A therapist sets the thumb support of a hand exoskeleton while the patient's thumb is in it. One clamping element runs up through the stack and is tightened by a dome nut on top. We need that element. Heights are from the underside of the thumb support.

- Thumb support, 0 to 2 mm: a slot 7.2 mm wide, along which it slides and turns when loose.
- Post, 2 to 19 mm: 7.2 mm bore.
- Link, 19 to 23 mm: an oblong hole of 5.3 x 7.1 mm.
- Washer, 23 to 24 mm, then an M5 dome nut with 6 mm of thread.
- Only the nut can be reached. No tool gets in from below.
- The thumb's top may come within 3.5 mm of the support's underside, and should meet something soft there.
- The clamp must hold 70 N acting 42 mm to the side of the post.
- Worn in the home, often readjusted. 20 a year.

The screw needs a very flat head and must be held from its far end, so I turn one from 7075 bar.

The head is 12 mm across and only 2 mm thick, without a socket. That leaves 1.5 mm above the thumb for a foam pad. Two flats, 5.2 mm apart, lie in the link's oblong hole and keep the screw from turning, so one spanner on the nut does the job.

The first 4 mm of shank are 7 mm in diameter and guide the support's slot and the foot of the post. From there to the flats the shank is waisted to 5 mm, which saves mass where nothing touches it. The shank ends at 22.5 mm, 0.5 mm below the link's top, so the nut clamps the stack and not the shoulder. The M5 thread runs on to 29 mm, which puts 5 mm of it in the nut and stops 1 mm short of its end. The clamp has to resist 70 x 0.042 = 2.9 N m. Tightened to 3.5 N m, the nut pulls with about 3.5 / (0.2 x 0.005) = 3500 N. Head and post grip the support on both faces, at a mean radius of 5 mm; with a friction of 0.2 they hold 2 x 0.2 x 3500 x 0.005 = 7 N m, over twice the need. The thread then carries 3500 / 14.2 = 246 MPa, about half the yield of 7075-T6.

The part in CadQuery (millimetres):

```python
"""Post screw. A flat head without a socket, and two flats that lie in the link: the dome nut alone is worked, from above, with the hand in place. z = 0 is the head's bearing face."""

import cadquery as cq

LEAD_IN = 0.3
LINK_T = 4
POST_L = 17
BOLT_D = 7
BOLT_HEAD_D = 12
BOLT_HEAD_T = 2
BOLT_FLATS = 5.2
BOLT_THREAD = 5
BOLT_SHORT = 0.5
BOLT_WAIST = 5
BOLT_NECK = 4
SADDLE_T = 2

BOLT_SHANK = SADDLE_T + POST_L + LINK_T - BOLT_SHORT
BOLT_L = BOLT_SHANK + BOLT_SHORT + 6

r, head, waist, thread, flats = BOLT_D / 2, BOLT_HEAD_D / 2, BOLT_WAIST / 2, BOLT_THREAD / 2, BOLT_SHANK - LINK_T
screw = (
    cq.Workplane("XZ")
    .polyline([
        (0, -BOLT_HEAD_T), (head - LEAD_IN, -BOLT_HEAD_T), (head, LEAD_IN - BOLT_HEAD_T), (head, 0),
        (r, 0), (r, BOLT_NECK), (waist, BOLT_NECK), (waist, flats), (r, flats), (r, BOLT_SHANK),
        (thread, BOLT_SHANK), (thread, BOLT_L - 0.5), (thread - 0.5, BOLT_L), (0, BOLT_L),
    ])
    .close()
    .revolve(360, (0, 0, 0), (0, 1, 0))
)
sides = (
    cq.Workplane("XY", origin=(0, 0, flats))
    .pushPoints([(side * (BOLT_FLATS + BOLT_D) / 2, 0) for side in (-1, 1)])
    .rect(BOLT_D, BOLT_D)
    .extrude(LINK_T)
)

result = screw.cut(sides)
```
